Four of these hang a drone's liquid tank, with the battery on it, from the landing legs; 1,200 are made a year. The leg is a laminate tube of 20 mm diameter and 1.5 mm wall, which a hard clamp would crush, and it leans 21° from upright. Taking the leg's axis as datum, the tank offers a 16 mm boss face parallel to the leg, 22 mm inboard, with an M5 thread 21 mm to one side. The front two carry up to 110 N each downward at 2 g. A bracket must not slip down the leg, and is tightened from outside the tank. It gets wet with spray.

Along the leg the load is 110 × cos 21° = 103 N, to be held by friction, since another hole would weaken the tube. An M4 screw at 0.8 N m pulls with about 0.8 / (0.2 × 0.004) = 1,000 N. Two gripping sides at a friction of 0.15 hold 300 N. More torque would risk crushing the leg.

The bracket is a split ring with a 3.5 mm wall, 12 mm wide to spread the pressure. Its slit and ears face outboard, clear of the tank, and one ear is threaded, so no nut has to be held.

A 4 mm foot reaches along the tank's face to the M5 screw. At the foot's root, 15 mm from the screw, the load along the leg gives 103 × 15 / 96 mm³ = 16 MPa, and the 39 N across the leg adds 39 × 15 / 32 mm³ = 18 MPa. The whole outline is one profile, so it is milled from 12 mm aluminium plate, then drilled and anodised.

The model, in FreeCAD:

```python
"""Tank bracket. Its screw is tightened to 0.8 N m; more would crush the leg."""

import FreeCAD as App
import Part
from FreeCAD import Vector

CLEAR = {3: 3.4, 4: 4.5, 5: 5.5}
LEG_D = 20
TANK_STANDOFF = 24
TANK_CLAMP_T = 12
TANK_SCREW_OFF = 21
INSERT_HEAD = 2


def rod(at, along, d, length):
    return Part.makeCylinder(d / 2, length, Vector(*at), Vector(*along))


def block(x0, x1, y0, y1):
    """A box of the clamp's thickness, centred on z = 0."""
    return Part.makeBox(x1 - x0, y1 - y0, TANK_CLAMP_T, Vector(x0, y0, -TANK_CLAMP_T / 2))


def near(shape, points):
    """The upright edges at the given (x, y) corners."""
    return [e for e in shape.Edges
            if any(e.CenterOfMass.distanceToPoint(Vector(*p, 0)) < 0.2 for p in points)]


TANK_FOOT_X, TANK_FOOT_T, TANK_EAR_X, TANK_EAR_Y, TANK_SLIT = INSERT_HEAD - TANK_STANDOFF, 4, 18.5, 6, 3.4

x, foot, end = TANK_FOOT_X, TANK_FOOT_X + TANK_FOOT_T, TANK_SCREW_OFF + 7
ear_end = TANK_EAR_X + 5
bottom = (0, 0, -TANK_CLAMP_T / 2)

bracket = rod(bottom, (0, 0, 1), LEG_D + 7, TANK_CLAMP_T).multiFuse([
    block(x, 0, -6, 6),
    block(x, foot, -6, end),
    block(0, ear_end, -TANK_EAR_Y, TANK_EAR_Y),
]).removeSplitter()

# Corners of the foot, and where the foot and the ears meet the ring
bracket = bracket.makeFillet(2, near(bracket, [
    (x, -6), (foot, 6),
    (-12, -6), (-12, 6), (12, -TANK_EAR_Y), (12, TANK_EAR_Y),
]))
bracket = bracket.makeFillet(1.5, near(bracket, [
    (foot, end), (x, end), (ear_end, -TANK_EAR_Y), (ear_end, TANK_EAR_Y),
]))

# Leg bore and clamping slit
bracket = bracket.cut(rod(bottom, (0, 0, 1), LEG_D, TANK_CLAMP_T))
bracket = bracket.cut(block(0, 30, -TANK_SLIT / 2, TANK_SLIT / 2))

# Screw holes
bracket = bracket.cut(rod((x, TANK_SCREW_OFF, 0), (1, 0, 0), CLEAR[5], TANK_FOOT_T))
bracket = bracket.cut(rod((TANK_EAR_X, 0, 0), (0, -1, 0), CLEAR[4], TANK_EAR_Y))
bracket = bracket.cut(rod((TANK_EAR_X, 0, 0), (0, 1, 0), 4, TANK_EAR_Y))

result = bracket.removeSplitter()
Part.show(result)
```
